- Carries carbon dioxide from a tee to the extinguishing nozzle of a lathe, along the outside of its left wall.
- Both ends go into compression fittings for 10 mm pipe, whose cutting rings bite into the outside. The fittings face each other on one line, and their inner stops are 779 mm apart. Beyond the stops their passages are 7 mm.
- Pressure: about 60 bar when the cylinder opens at room temperature; take 140 bar for a hot shop.
- Workshop air with oil mist; the pipe may be knocked by passing trolleys.
- One on every machine, 300 a year.

Since the fittings lie on one line, a straight piece will do: steel tube sawn to 779 mm, square and deburred, so that both ends reach their stops.

The wall is my choice. With 10 x 1.5 the bore is 7, the same as in the fittings, so the gas meets no step. At 140 bar the stress at the bore is 14 × (5² + 3.5²) / (5² - 3.5²) = 41 N/mm², far below the 235 at which this steel yields. The wall also stands up to the bite of the cutting rings and to a knock from a trolley, where a thinner one would dent and choke the flow.

Mild steel is soft enough for the rings to cut into. Zinc plating keeps rust off, without the thick paint that would spoil the seal at the ends.

CAD program (CadQuery, mm):

```python
"""Gas pipe."""

import cadquery as cq

NOZZLE_Y = 243
TEE_Y = 1062
GAS_PIPE_D, GAS_PIPE_BORE, GAS_PIPE_LENGTH = 10, 7, TEE_Y - NOZZLE_Y - 40

# XZ faces -y, so the pipe runs up +y with a negative length
result = (
    cq.Workplane("XZ")
    .circle(GAS_PIPE_D / 2)
    .circle(GAS_PIPE_BORE / 2)
    .extrude(-GAS_PIPE_LENGTH)
)
```
